A powered rollator's rear wheel spins freely on its axle until this part couples the two. The user must be able to uncouple it by hand without tools, and it must stay in either position.

Measure inward from the hub's inner face. The hub has six sockets there, 8.5 mm in diameter and 10 mm deep, on a 28 mm radius. The axle has a 13 mm square from 2 to 36 mm, made 12.95 mm across its flats so that a 13 mm hole slides on it, with corners rounded to 15 mm across. One flat has two dimples for a 4 mm ball, at 24 mm (coupled) and 32 mm (free). A ring of 16 mm diameter surrounds the axle from the hub to 2 mm. The fork's cheek is 38 mm away. Peak torque is 11.5 Nm. Wet and dirt. Two per rollator, ten a year.

The user needs something to grip, so the part is a spool that slides on the square. It is turned from 6061-T6, 28 mm long; with the 8 mm stroke it uses 36 of the 38 mm.

The flange toward the hub is 72 mm across and 6 mm thick. It has three reamed holes for 8 mm dowels on the 28 mm radius; at peak torque each takes 11,500 / 28 / 3 = 137 N. Twelve-millimetre dowels stand out 6 mm, so the stroke frees them with 2 mm to spare.

A 56 mm rim at the other end is what the fingers pull, over a groove 14 mm wide with a 30 mm neck. The rim's and the flange's edges beside this groove are rounded to 1 mm, since sharp ones can cut the fingers. Through the rim runs a radial hole for ball and spring, tapped M5 for the screw behind them.

The square is broached through, and a 20 mm recess, 2.5 mm deep, clears the ring.

The part in FreeCAD (millimetres):

```python
"""Drive disc. A spool on the axle's square: drawn inward by its rim, it takes the motor's drag off the wheel for a long push; a sprung ball keeps it in either place.

z counts from the rim's end toward the hub; when coupled, z = 28 lies on the hub's inner face, from which the brief measures the other way.
"""

import FreeCAD as App
import Part
from FreeCAD import Vector
from math import cos, radians, sin, sqrt

WHEEL_Y = 268
RIM_WIDTH = 32
HUB_WIDTH = 30
MOTOR_Y = 116
SHAFT_Y = MOTOR_Y + 2
SQUARE = 13
THRUST_RING = (16, 12.1, 3)  # between the end of the square and the hub's bearing, which wants an abutment of 14 all round
DISC, DISC_THICK, DISC_FLANGE, DISC_NECK, DISC_RIM, DISC_LENGTH, DISC_STROKE = 72, 8, 6, 30, 56, 28, 8  # 14 for the fingers between rim and flange
DISC_Y = WHEEL_Y - RIM_WIDTH / 2 - DISC_LENGTH
DRIVE_PIN = 8
PIN_RADIUS = 28
PIN_GRIP = 0.02
DETENT_HOLE = 4.2
DETENT_SCREW = (5, 8)


def polar(radius, angle):
    return radius * cos(radians(angle)), radius * sin(radians(angle))


X = Vector(1, 0, 0)
Z = Vector(0, 0, 1)


def outline(corners):
    """A face through corners (x, z) or (x, z, radius); only square corners take a radius."""
    points = [Vector(corner[0], 0, corner[1]) for corner in corners]
    edges = []
    start = points[0]
    for i in range(1, len(corners)):
        point = points[i]
        if len(corners[i]) == 3:
            radius = corners[i][2]
            before = (points[i - 1] - point).normalize() * radius
            after = (points[i + 1] - point).normalize() * radius
            middle = point + (before + after) * (1 - sqrt(0.5))
            edges.append(Part.LineSegment(start, point + before).toShape())
            edges.append(Part.Arc(point + before, middle, point + after).toShape())
            start = point + after
        else:
            edges.append(Part.LineSegment(start, point).toShape())
            start = point
    edges.append(Part.LineSegment(start, points[0]).toShape())
    return Part.Face(Part.Wire(edges))


def bore(shape, start, way, diameter, depth):
    return shape.cut(Part.makeCylinder(diameter / 2, depth, Vector(*start), way))


def drill(shape, holes):
    """Holes are (start, way, diameter, depth), with "tap" or "ream" after them if they are finished so."""
    for start, way, diameter, depth, *_ in holes:
        shape = bore(shape, start, way, diameter, depth)
    return shape


SHAFT_FLATS = (DISC_Y - DISC_STROKE - SHAFT_Y, WHEEL_Y - HUB_WIDTH / 2 - THRUST_RING[2] - SHAFT_Y)
DETENT_Y = DISC_Y + DISC_THICK / 2
DISC_BACK, PIN_PLACES = DISC_LENGTH - DISC_FLANGE, [polar(PIN_RADIUS, angle) for angle in (60, 180, 300)]
RECESS, RECESS_FLOOR = THRUST_RING[0] + 4, SHAFT_Y + SHAFT_FLATS[1] - DISC_Y - 0.5  # for the thrust ring
DISC_PROFILE = [(DISC_RIM / 2 - 1, 0), (DISC_RIM / 2, 1), (DISC_RIM / 2, DISC_THICK, 1), (DISC_NECK / 2, DISC_THICK), (DISC_NECK / 2, DISC_BACK),
                (DISC / 2, DISC_BACK, 1), (DISC / 2, DISC_LENGTH - 1), (DISC / 2 - 1, DISC_LENGTH)]  # rounded on both edges beside the fingers
PIN_HOLES = [((x, y, DISC_LENGTH), -Z, DRIVE_PIN - PIN_GRIP, DISC_FLANGE, "ream") for x, y in PIN_PLACES]
DETENT_HOLES = [((DISC_RIM / 2, 0, DETENT_Y - DISC_Y), -X, DETENT_SCREW[0], DETENT_SCREW[1] + 2, "tap"), ((DISC_RIM / 2, 0, DETENT_Y - DISC_Y), -X, DETENT_HOLE, (DISC_RIM - SQUARE) / 2)]

piece = outline([(0, 0), *DISC_PROFILE, (0, DISC_LENGTH)]).revolve(Vector(0, 0, 0), Z, 360)
piece = bore(piece, (0, 0, RECESS_FLOOR), Z, RECESS, DISC_FLANGE)
piece = piece.cut(Part.makeBox(SQUARE, SQUARE, DISC_LENGTH, Vector(-SQUARE / 2, -SQUARE / 2, 0)))
piece = drill(piece, PIN_HOLES + DETENT_HOLES)

result = piece.removeSplitter()
Part.show(result)
```
